Six suction cups hold a 600 kg pane upright, and each needs a renewable rubber face. It fits a round aluminium back, 262 mm in diameter with a 10 mm thick rim, which has a 14 mm vacuum port 78 mm from the centre. At 0.8 bar of vacuum and a friction of 0.5, each cup must hold its 100 kg share with a factor of at least 2.5. The face must seal on glass that is not quite flat, keep the pane from creeping, and come off by hand on site. It works in sun, rain and frost, and 1,200 are needed a year.

A share of 981 N with a factor of 2.5 and a friction of 0.5 asks for 4.9 kN of suction. The lip seals on a 294 mm circle, which gives 5.4 kN. That is enough on dry glass only: wet glass can bring the friction down to 0.2 to 0.3, and the factor to between 1.1 and 1.7. In rain or frost the pane and the ribs must therefore be wiped dry before the cups are set, and the lifter's instructions must say so; the lip then keeps the water out. EPDM stands sun, ozone and frost, and 1,200 a year pay for a press mould that parts at the lip.

Sealing and gripping are separate. A thin lip stands 6 mm proud and follows the glass first. The vacuum then draws the pane on to twelve radial ribs, which carry it without creep and keep paths open for the air. Their 4 mm tops press with about 1.2 MPa.

The seal is moulded to 260 mm inside, so it stretches over the 262 mm rim. Eight short tabs hook behind the rim; a full ring there would be hard to strip from the mould and to fit by hand. A 14 mm spigot with an 8 mm hole finds the port and sets the seal's angle.

CAD program (CadQuery, mm):

```python
"""Cup seal. Stretched over the rim of the back, so that it can be changed. The vacuum reaches the back through the middle; a spigot finds the port.
The thin lip stands proud and seals first; the vacuum then draws the pane on to the ribs."""

import math
import cadquery as cq

CUP_D = 300
CUP_PORT = (78, 0)
CUP_BACK = (262, 10)
CUP_FLOOR = 17
LIP_PROUD = 6
SEAL_LIP = 2.5


def polar(length, angle):
    return length * math.cos(math.radians(angle)), length * math.sin(math.radians(angle))


def band(radius, width, start, end, z, height):
    """A piece of a ring, outward from radius, between two angles."""
    middle, outer = (start + end) / 2, radius + width
    return (
        cq.Workplane("XY", origin=(0, 0, z))
        .moveTo(*polar(radius, start))
        .lineTo(*polar(outer, start))
        .threePointArc(polar(outer, middle), polar(outer, end))
        .lineTo(*polar(radius, end))
        .threePointArc(polar(radius, middle), polar(radius, start))
        .close()
        .extrude(height)
    )


diameter, top = CUP_BACK[0], CUP_FLOOR + CUP_BACK[1]

# Half a section from (radius, z)
part = (
    cq.Workplane("XZ")
    .polyline([
        (12, CUP_FLOOR - 5),
        (diameter / 2, CUP_FLOOR - 5),
        (CUP_D / 2 - 3, 0),
        (CUP_D / 2, 0),
        (CUP_D / 2, 2),
        (diameter / 2 + 7, CUP_FLOOR - 6),
        (diameter / 2 + 6, top + SEAL_LIP),
        (diameter / 2 - 1, top + SEAL_LIP),
        (diameter / 2 - 1, CUP_FLOOR),
        (12, CUP_FLOOR),
    ])
    .close()
    .revolve(360, (0, 0, 0), (0, 1, 0))
)

for k in range(8):  # the lip over the rim is eight tabs, which strip off the mould
    part = part.union(band(diameter / 2 - 1 - SEAL_LIP, 2 * SEAL_LIP, 45 * k + 16, 45 * k + 29, top, SEAL_LIP))

rib = (
    cq.Workplane("YZ", origin=(25, 0, 0))
    .polyline([(-2, LIP_PROUD), (2, LIP_PROUD), (3, CUP_FLOOR - 4), (-3, CUP_FLOOR - 4)])
    .close()
    .extrude(92)
)
for k in range(12):
    part = part.union(rib.rotate((0, 0, 0), (0, 0, 1), 15 + 30 * k))

part = part.union(cq.Workplane("XY", origin=(*CUP_PORT, CUP_FLOOR)).circle(14 / 2).extrude(3))
part = part.cut(cq.Workplane("XY", origin=(*CUP_PORT, 0)).circle(8 / 2).extrude(top))

result = part
```
